- Keeps an M4 bolt from crushing a thin-walled square tube in a drone's frame.
- The tube is 20 mm across outside, with 0.8 mm walls.
- The bolt passes straight through. One wall has a 4.5 mm hole; the other is opened to 6.1 mm so that this part can go in.
- Datum: the inside of the wall with the small hole. The tube's open face is 19.2 mm away, and a 25 mm square tube is clamped against it. That tube has a 6.1 mm hole facing this one, and its own 6 mm sleeve ends 0.2 mm inside its face.
- Nothing may stand proud of that face.
- Clamping force: about 2 kN, under vibration.
- Four per aircraft, 40 a year.

The part is a strut in compression, so a plain piece of round tube does the job. I saw it from 6061-T6 against a stop and tumble off the burrs.

An outside diameter of 6 mm slips through the 6.1 mm hole but can't pass the 4.5 mm one, so it seats on the far wall. A 0.8 mm wall leaves a 4.4 mm bore, which clears the M4 bolt. The ring has 13 mm² of section, so 2 kN gives about 150 MPa, below the alloy's yield of some 240 MPa.

Length is the size that matters. At 19 mm, the end lies 0.2 mm inside the tube's open face. The two tubes therefore touch first and are pinched slightly, which holds the joint firm, and then the two sleeves meet end to end and take the load. Were it longer than 19.2 mm, it would stand proud of the face; beyond 19.4 mm, it would hold the two tubes apart.

The model, in build123d:

```python
"""Short sleeve."""

from build123d import *

SMALL_TUBE = 20
WALL = 0.8  # of the square tube
SLEEVE_D = 6
SLEEVE_WALL = 0.8
SLEEVE_PINCH = 0.2  # its end lies so far inside the tube's face; were it proud, the bolt would still grip the seat's wall
outside = SLEEVE_D
bore = SLEEVE_D - 2 * SLEEVE_WALL
height = SMALL_TUBE - WALL - SLEEVE_PINCH
z = 0

with BuildPart() as piece:
    with BuildSketch(Plane.XY.offset(z)):
        Circle(outside / 2)
        Circle(bore / 2, mode=Mode.SUBTRACT)
    extrude(amount=height)

result = piece.part
```
